We need the upright on the opening side of a framed mirror door, 1,386 high, 120 a year. Measure from its lower outer corner.

- Rails 22 thick meet it at the bottom (62 high) and top (118 high). A pale banding, 1 thick and 8 wide, runs round the door 13 in from its edges.
- The mirror is 6 thick and weighs 7 kg. Its edge lies 61 in and needs 3 mm of room. A backboard 4 thick closes the back, with five screws 48 in, the lowest 122 up and the others at steps of 275.
- A ring catch for a 22 mm door: spindle 8 mm thick, 26 in and 687 up. Its backplate has screws 40 above and 38 below the spindle, and a keyhole 29 above it. Behind the door a tongue 16 wide, reaching 42 from the spindle, swings from outwards to straight down, and must stop there.
- A lock with its key behind that keyhole: plate 44 × 1.5, reaching 17 past the key; case 26 wide and 8 deep in all. Its four screws lie 18 above and below the key, 8 and 34 in. Its bolt leaves through the outer edge.

Humidity 35 to 65%.

Hardware on one edge and glass on the other set the width. At 67 mm the stile covers the glass by 6, and a rebate 9 wide leaves the 3 mm of room. The front lip is 8 thick, with a 6 mm chamfer towards the mirror.

It is planed mahogany, 22 thick, with routed joints. An open mortise at each end, 7.2 wide, takes a rail's tenon and reaches 33.5 in from the inner edge. That gives long glue faces to keep the frame square under the glass.

The lock is let in from behind, 8.2 deep, and opens at the outer edge for the bolt. This leaves 13.8 mm in front, or 12.8 under the banding's groove. The keyhole comes through from the face.

The spindle hole is 8.5. Below it and 10 mm further in, a 4.1 mm hole, 14 deep, takes a steel pin. The tongue's flank meets the pin when it points straight down. Pilot holes take the screws of plate, lock and backboard.

The model, in FreeCAD:

```python
"""Catch stile. The origin is its lower inner corner, on the show face; the outer edge lies at x = -67."""

import FreeCAD as App
import Part
from FreeCAD import Vector

WIDTH = 1150
STOCK = 22  # thickness of the door's frame
FIT, GAP = 0.2, 2  # room for glue, and in slip fits; gap round the door
SLIDE = 0.5  # play of what runs or slips in wood
CUPBOARD_H, FRONT_W = 1390, 324
FRONT_X = WIDTH / 2 - FRONT_W  # half the width of the opening that the door fills
DOOR_W = 2 * (FRONT_X - GAP)
DOOR_H = CUPBOARD_H - 2 * GAP
STILE, BOTTOM_RAIL, TOP_RAIL = 67, 62, 118
SIGHT_W, SIGHT_H = DOOR_W - 2 * STILE, DOOR_H - BOTTOM_RAIL - TOP_RAIL  # the mirror's opening, measured along the stiles and rails
CHAMFER, LIP = 6, 8
REBATE, TENON_T, TENON_L = 9, 7, 24
BACKBOARD_T, BACKBOARD_LAP, BACKBOARD_EDGE = 4, 28, 9
BACKBOARD_W = SIGHT_W + 2 * BACKBOARD_LAP
BACKBOARD_SCREWS = [(s * (BACKBOARD_W / 2 - BACKBOARD_EDGE), BOTTOM_RAIL + 60 + 275 * k) for s in (-1, 1) for k in range(5)]
CATCH_IN, CATCH_Z = 26, 687
PLATE_T = 2
PLATE_SCREWS = (40, -38)
SPINDLE_D = 8
CATCH_W = 16
STOP_PIN = 4
STOP_PIN_IN = 14
STOP_PIN_HOLE = 4.1
STOP_PIN_X, STOP_PIN_Z = (CATCH_W + STOP_PIN) / 2, -24  # from the spindle
KEY_Z = 29
KEYHOLE_D = 5.5
KEYHOLE_W = 3
KEYHOLE_L = 9
LOCK_W, LOCK_T, LOCK_TAIL, LOCK_PLATE_W, LOCK_PLATE_T = 26, 8, 17, 44, 1.5
LOCK_R = 3.5
KEYHOLE_DEPTH = STOCK - LOCK_T + SLIDE
VENEER, INLAY_PLAY, INLAY_R = 1, 0.15, 0.55
BAND = 8
MARGIN = 14
DOOR_FIELD = (DOOR_W - 2 * (MARGIN - 1), DOOR_H - 2 * (MARGIN - 1), BAND)
SMALL_SCREW = (3, 16)
LOCK_SCREW = (2.5, 12)
PLATE_SCREW = (2.9, 13)
PILOT = {5: 3.5, 4: 2.8, 3.5: 2.5, 3: 2.1, 2.9: 2.1, 2.5: 1.8}
FRONT = Vector(0, -1, 0)
BEHIND = Vector(0, 1, 0)


def board(x, y, z):
    """A squared piece of wood between two limits on each axis."""
    return Part.makeBox(x[1] - x[0], y[1] - y[0], z[1] - z[0], Vector(x[0], y[0], z[0]))


def rounded(block, r):
    """A block with its edges along y rounded."""
    return block.makeFillet(r, [e for e in block.Edges if abs(e.tangentAt(e.FirstParameter).y) > 0.9])


def slot(centre, length, width, across, deep):
    """An upright slot with round ends; its length is overall."""
    side = across * (width / 2)
    end = Vector(0, 0, width / 2)
    top = centre + Vector(0, 0, (length - width) / 2)
    bottom = centre - Vector(0, 0, (length - width) / 2)
    outline = [
        Part.Arc(top - side, top + end, top + side).toShape(),
        Part.LineSegment(top + side, bottom + side).toShape(),
        Part.Arc(bottom + side, bottom - end, bottom - side).toShape(),
        Part.LineSegment(bottom - side, top - side).toShape(),
    ]
    return Part.Face(Part.Wire(outline)).extrude(deep)


def holes(part, points, face, d, depth):
    for p in points:
        part = part.cut(Part.makeCylinder(d / 2, depth, Vector(*p), face * -1))
    return part


def pilots(part, points, face, screw, through=0):
    return holes(part, points, face, PILOT[screw[0]], screw[1] - through + 1)


def inlay_groove(field, x, z):
    """The recess for a frame of strips in a show face, centred on x, z."""
    w, h, strip = field
    out_w, out_h = w + 2 * INLAY_PLAY, h + 2 * INLAY_PLAY
    in_w, in_h = w - 2 * (strip + INLAY_PLAY), h - 2 * (strip + INLAY_PLAY)
    outside = board((x - out_w / 2, x + out_w / 2), (0, VENEER), (z - out_h / 2, z + out_h / 2))
    inside = board((x - in_w / 2, x + in_w / 2), (0, VENEER), (z - in_h / 2, z + in_h / 2))
    return rounded(outside, INLAY_R).cut(inside)


def keyhole(x, z):
    barrel = Part.makeCylinder(KEYHOLE_D / 2, KEYHOLE_DEPTH, Vector(x, 0, z), BEHIND)
    bit = slot(
        Vector(x, 0, z - KEYHOLE_L / 2), KEYHOLE_L + KEYHOLE_W, KEYHOLE_W, Vector(1, 0, 0), Vector(0, KEYHOLE_DEPTH, 0)
    )
    return barrel.fuse(bit).removeSplitter()


def lock_screws(backset):
    """Across and along the bolt, from the key."""
    return [(s * (LOCK_PLATE_W / 2 - 4), z) for s in (-1, 1) for z in (backset - 8, 9 - LOCK_TAIL)]


def lock_recess(backset, x, z):
    """Room for the plate and the case of a lock whose key lies at x, z and whose bolt goes towards -x."""
    plate, case = [
        rounded(board((x - backset - 10, x + tail), (STOCK - deep, STOCK), (z - wide / 2, z + wide / 2)), LOCK_R)
        for wide, tail, deep in ((LOCK_PLATE_W + FIT, LOCK_TAIL + FIT, LOCK_PLATE_T), (LOCK_W + 1, LOCK_W / 2 + 2, LOCK_T + FIT))
    ]
    return plate.fuse(case).removeSplitter()


def stile():
    """The right-hand one, its inner edge at x = 0: rebated, with an open mortise at each end."""
    piece = board((0, STILE), (0, STOCK), (0, DOOR_H))
    piece = piece.cut(board((0, REBATE), (LIP, STOCK), (0, DOOR_H)))
    sight_top = BOTTOM_RAIL + SIGHT_H
    piece = piece.cut(
        Part.makeWedge(
            -SIGHT_W - CHAMFER, 0, BOTTOM_RAIL - CHAMFER, BOTTOM_RAIL, -SIGHT_W,
            CHAMFER, CHAMFER, sight_top + CHAMFER, sight_top, 0,
        )
    )  # mason's mitres meet the rails' chamfers
    for z, rail in ((0, BOTTOM_RAIL), (DOOR_H, TOP_RAIL)):
        piece = piece.cut(
            slot(
                Vector(0, LIP + (TENON_T + FIT) / 2, z),
                2 * (rail - REBATE) + TENON_T + FIT,
                TENON_T + FIT,
                Vector(0, 1, 0),
                Vector(REBATE + TENON_L + SLIDE, 0, 0),
            )
        )
    piece = piece.cut(inlay_groove(DOOR_FIELD, -SIGHT_W / 2, DOOR_H / 2))
    return pilots(piece, [(x - SIGHT_W / 2, STOCK, z) for x, z in BACKBOARD_SCREWS if x > 0], BEHIND, SMALL_SCREW, BACKBOARD_T)


x, key_z = CATCH_IN - STILE, CATCH_Z + KEY_Z
piece = stile().mirror(Vector(0, 0, 0), Vector(1, 0, 0))
piece = holes(piece, [(x, 0, CATCH_Z)], FRONT, SPINDLE_D + SLIDE, STOCK)
piece = pilots(piece, [(x, 0, CATCH_Z + z) for z in PLATE_SCREWS], FRONT, PLATE_SCREW, PLATE_T + 1)
piece = piece.cut(lock_recess(CATCH_IN, x, key_z))
piece = pilots(piece, [(x - along, STOCK, key_z + across) for across, along in lock_screws(CATCH_IN)], BEHIND, LOCK_SCREW)
piece = holes(piece, [(x + STOP_PIN_X, STOCK, CATCH_Z + STOP_PIN_Z)], BEHIND, STOP_PIN_HOLE, STOP_PIN_IN)
piece = piece.cut(keyhole(x, key_z))

result = piece.removeSplitter()
Part.show(result)
```
